All three axles of a rack shuttle turn with their wheels and are chain-driven. One design should serve every position. Sizes are from the axle's middle.

- **Bearings:** 45 mm bore, from 403 to 452 mm each side.
- **Wheels:** 45 mm bore, from 490 to 545 mm, each with a 14 × 9 × 45 key; the rail is at 525 mm.
- **End plates:** 9 mm thick, held by one M12 × 30 screw each; they must seat on the axle, 0.5 mm clear of the wheel.
- **Sprockets:** 45 mm bore, 110 mm pitch diameter, with level chains; on one side only, from 285.5 to 253.5 mm and from 250.5 to 218.5 mm. The middle axle has both, the end axles only the outer one.

At a rail joint one axle may carry the whole shuttle, 17.7 kN a wheel; normally it is 5.9 kN. Peak drive torque is 520 N m. Three axles on each of two shuttles make 240 a year.

Every bore is 45 mm, so a plain ground h7 bar fits them all and needs no turning. It is sawn to 1,091 mm, which puts each end at 545.5 mm for the 0.5 mm clearance. The ends are tapped M12, 24 mm deep, where the screws reach 21 mm.

The wheels overhang the bearings by 97.5 mm, so the moment is 1.73 kN m, and it stays constant between the bearings. The weak place is therefore the sprocket keyseat. With one axle carrying and driving everything, a chain pull of 9.5 kN adds 1.36 kN m at right angles, and the stress is about 290 MPa. Normalised C45 would leave a factor of only about 1.05. Quenched and tempered 42CrMo4, with a yield of about 650 MPa, gives 2.2. In normal running the weight alone causes 76 MPa.

One 70 mm keyseat centred at 252 mm spans both sprocket places, so the same axle fits all three positions. The wheel keyseats are 45 mm long, centred at ±517 mm, outside the bearings. All are 5.5 mm deep, and the ends have 0.5 mm lead-ins.

The part in build123d (millimetres):

```python
"""Driven axle."""

from build123d import *

PITCH = {3: 0.5, 4: 0.7, 5: 0.8, 6: 1, 8: 1.25, 10: 1.5, 12: 1.75, 14: 2, 16: 2}
KEY = {10: (8, 5, 3.3), 14: (9, 5.5, 3.8), 18: (11, 7, 4.4)}  # DIN 6885: height, depth in the shaft, depth in the hub
BAR_LEAD_IN = 0.5
SHAFT_D, SHAFT_KEY = 45, 14  # diameter, and width of its keys
CHILD_WHEEL, CHILD_WHEEL_X, WHEEL_RECESS = (200, 65), 490, (70, 10)
WHEEL_FLOAT = 0.5  # the retainer seats on the axle, so its screw loads no bearing
AXLE_END = CHILD_WHEEL_X + CHILD_WHEEL[1] - WHEEL_RECESS[1] + WHEEL_FLOAT
AXLE_KEY, AXLE_KEY_X, SPROCKET_KEY, SPROCKET_KEY_X = 45, 517, 70, -252
POST_THREAD = 24


def half_section(*points):
    """The (radius, z) outline of a turned piece."""
    with BuildSketch(Plane.XZ) as section:
        Polygon(*points, align=None)
    return section.sketch


def keyseat(shaft, width, length, z):
    """Cuts a DIN 6885 A keyseat on the +X side of a shaft along Z."""
    extrude(Plane((shaft / 2 - KEY[width][1], 0, z), x_dir=(0, 0, 1), z_dir=(1, 0, 0)) * slot(length, width), amount=shaft, mode=Mode.SUBTRACT)


def slot(length, width):
    with BuildSketch() as outline:
        SlotOverall(length, width)
    return outline.sketch


def blind_thread(d, depth, mouth, way):
    """A blind tapped hole up or down Z, drilled three pitches deeper than its thread."""
    core, deep = (d - PITCH[d]) / 2, depth + 3 * PITCH[d]
    section = half_section((0, 0), (d / 2, 0), (d / 2, way * depth), (core, way * depth), (core, way * deep), (0, way * (deep + 0.6 * core)))
    revolve(Pos(mouth) * section, Axis(mouth, (0, 0, 1)), mode=Mode.SUBTRACT)


def shaft_outline(d, z0, z1, edge=BAR_LEAD_IN):
    return [(0, z0), (d / 2 - edge, z0), (d / 2, z0 + edge), (d / 2, z1 - edge), (d / 2 - edge, z1), (0, z1)]


AXLE_KEYS = [(AXLE_KEY, -AXLE_KEY_X), (SPROCKET_KEY, SPROCKET_KEY_X), (AXLE_KEY, AXLE_KEY_X)]

with BuildPart() as piece:
    revolve(half_section(*shaft_outline(SHAFT_D, -AXLE_END, AXLE_END)), Axis.Z)
    for length, z in AXLE_KEYS:
        keyseat(SHAFT_D, SHAFT_KEY, length, z)
    for way in (-1, 1):
        blind_thread(12, POST_THREAD, (0, 0, -way * AXLE_END), way)

result = piece.part
```
